A lamp closes the outer end of each arm on a firefighting drone. Please design its clear cover. The datum is the mouth of the arm's clamp, on its axis, with the ground below.

The mouth has a 38 mm bore, free for 17 mm inward. An M2 screw comes up through its lower wall 3.5 mm inside the mouth, and can hold the cover. The cover carries the lamp board, which is round, 31 mm across and 1.6 thick, with two 2.4 mm holes 23 mm apart for 2.2 mm tapping screws. Its six LEDs face outward and give off 1.1 W in air of up to 40 °C. Leads reach it from behind.

Users may hang a spray nozzle below the lamp. Give it two 3 mm eyes along the arm's direction, 9 mm apart and 31 mm below the axis. Expect rain and knocks. Yearly need: 1200.

The cover has to be clear, tough and warm-proof, and it combines a lens, a board mount and two eyes. Polycarbonate, injection-moulded, does all of that in one piece at 1200 a year.

A spigot 7 mm long enters the 38 mm bore with a little play, and a 43 mm flange stops it at the mouth. A 2.3 mm hole in the spigot's lower side takes the M2 screw as a peg, so the cover can neither turn nor fall out. The side wall is 2.2 mm, and the dome stands out 18.5 mm. Ten short ribs run along its outside.

Two posts reach back from the front wall, with blind holes for the tapping screws. The board is screwed against them from behind, 4 mm outside the mouth, before the cover goes in. A tab 2.5 mm thick hangs from the flange and carries the eyes, 10 mm long. Walls, ribs and eyes taper, so they leave the mould.

The model, in CadQuery:

```python
"""Lamp lens."""

import cadquery as cq

TUBE_D = 38
BOARD_T = 1.6
BOX_X = (-80, 46)
LENS_SCREW_X = 42.5
LENS_HOLE = 2.3
LENS_SPIGOT = 7
LENS_R = 21.5
LENS_WALL = 2.2
LAMP_Z = 4
LAMP_SCREW = 11.5


def rounded(*corners):
    """A polygon through (x, y) or (x, y, radius) corners."""
    points = [c[:2] for c in corners]
    face = cq.Sketch().polygon(points + points[:1])
    for c in corners:
        if len(c) > 2:
            corner = cq.selectors.NearestToPointSelector((c[0], c[1], 0))
            face = face.reset().vertices(corner).fillet(c[2])
    return face.reset()


def spun(profile):
    """A body of revolution about z from its (radius, z) corners."""
    return cq.Workplane("XZ").placeSketch(rounded(*profile)).revolve(360, (0, 0), (0, 1))


def cones(points, r1, r2, height):
    """Upright cones that stand on the points."""
    cone = cq.Solid.makeCone(r1, r2, height)
    return cq.Workplane("XY").pushPoints(points).eachpoint(lambda loc: cone.moved(loc))


def lens_room():
    inner = TUBE_D / 2 - LENS_WALL
    screws = [(s * LAMP_SCREW, 0, LAMP_Z + BOARD_T) for s in (-1, 1)]
    return (
        spun([(0, -LENS_SPIGOT), (inner, -LENS_SPIGOT), (inner - 0.5, 12, 2), (inner - 3.5, 15, 2), (0, 15)])
        .cut(cones(screws, 2.3, 2.6, 12))
        .union(cones(screws, 0.9, 0.8, 6.5))
    )


def lens_blank():
    """As moulded. z points out along the arm, from the clamp's mouth; -y is down."""
    r = TUBE_D / 2
    body = spun([(0, -LENS_SPIGOT), (r - 0.3, -LENS_SPIGOT), (r - 0.16, 0), (LENS_R, 0), (LENS_R - 0.1, 2), (r, 2), (r - 0.5, 13, 3), (r - 3, 18.5, 2), (11.5, 18.5, 1), (10, 16.8), (6, 17.5, 20), (0, 17.5)])
    ribs = (
        cq.Workplane("XY")
        .polarArray(r, 0, 360, 10)
        .placeSketch(cq.Sketch().rect(4.4, 3).vertices().fillet(1).reset())
        .extrude(12.5, taper=2)
    )
    tab = (
        cq.Workplane("XY", origin=(0, -27, 0))
        .placeSketch(cq.Sketch().rect(17, 18).vertices().fillet(4).reset())
        .extrude(2.5, taper=2)
    )
    eyes = [(s * 4.5, -31, 0) for s in (-1, 1)]  # eyes for a spray nozzle
    return (
        body.union(ribs)
        .union(tab)
        .union(cones(eyes, 3.8, 3.5, 10))
        .cut(cones(eyes, 1.5, 1.7, 10))
        .cut(lens_room())
    )


# the lens screw stands in it as a peg
screw_hole = (
    cq.Workplane("XZ", origin=(0, -TUBE_D / 2, LENS_SCREW_X - BOX_X[1]))
    .circle(LENS_HOLE / 2)
    .extrude(-(LENS_WALL + 1))
)

result = lens_blank().cut(screw_hole)
```
